A servo's lead leaves through a notch in the case wall, and that opening has to be sealed against dust, spray and fuel mist. The lead must not kink or pull at its solder joints.

Datum: the lead's centre, at the wall's inner face. The lead is a flat ribbon of three 1.5 mm wires, 4.5 x 1.5. The wall is 1.5 thick. The notch is 7 wide; its top is 1.9 above the lead, and the control board closes it 4.7 below.

From 0.7 outward, the bottom cover's skirt closes the lower part, up to 3.05 below the lead. A 0.7 seal cord lies on the skirt's edge, under a shoulder 2.5 below the lead, and needs backing where it crosses the notch. -20 °C to 80 °C, 1,500 a year.

Nitrile stands fuel and oil, and moulding gives the stepped shape in one piece.

The neck fills the notch oversize: 8.2 wide in 7, a squeeze of a seventh, and 0.7 too tall. Below the shoulder it is only 0.7 thick, so it stays inside the skirt and gives the seal cord a wall to lie against.

The lead's slot is 4.2 x 1.2, 0.3 under the ribbon each way. The rubber stretches over the wires and grips them. With flat sides it would leave the four valleys between the wires, each 0.75 deep, partly open, and spray and fuel mist could creep in along them. So the slot is three round holes of 1.2 at a pitch of 1.5, joined by a gap 0.4 high, and ridges of rubber fill the valleys. They reach to 0.2 from the lead's middle plane, where a valley is only 0.05 wide and the web that joins the wires begins.

A flange inside, 9.4 wide and 1 thick, can't pass the notch, so the grommet stays in the wall. The rubber holds the lead by friction alone. A squeeze of 0.15 in some 2 of rubber, at 3 MPa, presses with 0.2 MPa on the wires' 12.5 x 7.5 = 94 mm²; at a friction of 0.5 that holds about 9 N, and the notch's squeeze adds about as much again. A hand can pull harder than these 18 N, and the solder joints would then take the tug. So a cable tie 2.5 wide is drawn tight round the ribbon, against the flange's inner face, before the board goes in. Drawn to 40 N, of which creep leaves half, it presses with 2π x 20 = 126 N round the ribbon; at a friction of 0.3 that holds 38 N more. The sum is 56 N, where the cord of a household appliance under 1 kg must stand 30 N. The tie's head, some 3 high, goes on top of the ribbon: there it reaches 3.7 above the lead's middle, past the notch's top at 1.9, and bears through the flange on the wall. The wires are left slack between the tie and their pads. Outside, a boot starts at 9.4 x 6, covering the notch's edges, and tapers over 5 mm to 6.6 x 3.4. The lead's bend is spread along it and doesn't sit at a metal edge.

The mould parts on the lead's middle plane, with a side core for the slot.

The model, in build123d:

```python
"""Grommet. Grips the lead and fills the notch; its origin is on the lead, at the inside of the wall."""

from build123d import *

WALL, SKIRT = 1.5, 0.8
SPIGOT_H = 2.2
JOINT_Z = 3.3
WIRE_D = 1.5
LEAD_Z = 8
GROMMET_W, GROMMET_H, GROMMET_FLANGE = 9.4, 6, 1
NECK_W, NECK_TOP_Z, LEAD_PINCH = 8.2, 10.6, 0.3  # free sizes: the notch squeezes the neck by a seventh, and the lead stretches its slot
LEAD_GAP = 0.4  # joins the wires' three holes, for the web of the ribbon
BOOT_L, BOOT_TIP_W, BOOT_TIP_H = 5, 6.6, 3.4
UP = (Align.CENTER, Align.CENTER, Align.MIN)


def lead_section():
    """A hole for each wire, so that ridges of rubber fill the ribbon's valleys."""
    with BuildSketch(Plane.XZ) as section:
        with GridLocations(WIRE_D, 0, 3, 1):
            Circle((WIRE_D - LEAD_PINCH) / 2)
        Rectangle(2 * WIRE_D, LEAD_GAP)
    return section.sketch


foot, seal, top = JOINT_Z - LEAD_Z, JOINT_Z + SPIGOT_H - LEAD_Z, NECK_TOP_Z - LEAD_Z
with BuildPart() as grommet:
    # Flange; a cable tie round the lead bears on its inner face
    with Locations((0, -GROMMET_FLANGE / 2, foot)):
        Box(GROMMET_W, GROMMET_FLANGE, GROMMET_H / 2 - foot, align=UP)
    with Locations((0, WALL / 2, seal)):
        Box(NECK_W, WALL, top - seal, align=UP)
    with Locations((0, (WALL - SKIRT) / 2, foot)):
        Box(NECK_W, WALL - SKIRT, seal - foot, align=UP)
    with BuildSketch(Plane.XZ.offset(-WALL)):
        RectangleRounded(GROMMET_W, GROMMET_H, 0.6)
    with BuildSketch(Plane.XZ.offset(-WALL - BOOT_L)):
        RectangleRounded(BOOT_TIP_W, BOOT_TIP_H, 0.6)
    loft()
    extrude(lead_section(), amount=2 * BOOT_L, both=True, mode=Mode.SUBTRACT)

result = grommet.part
```
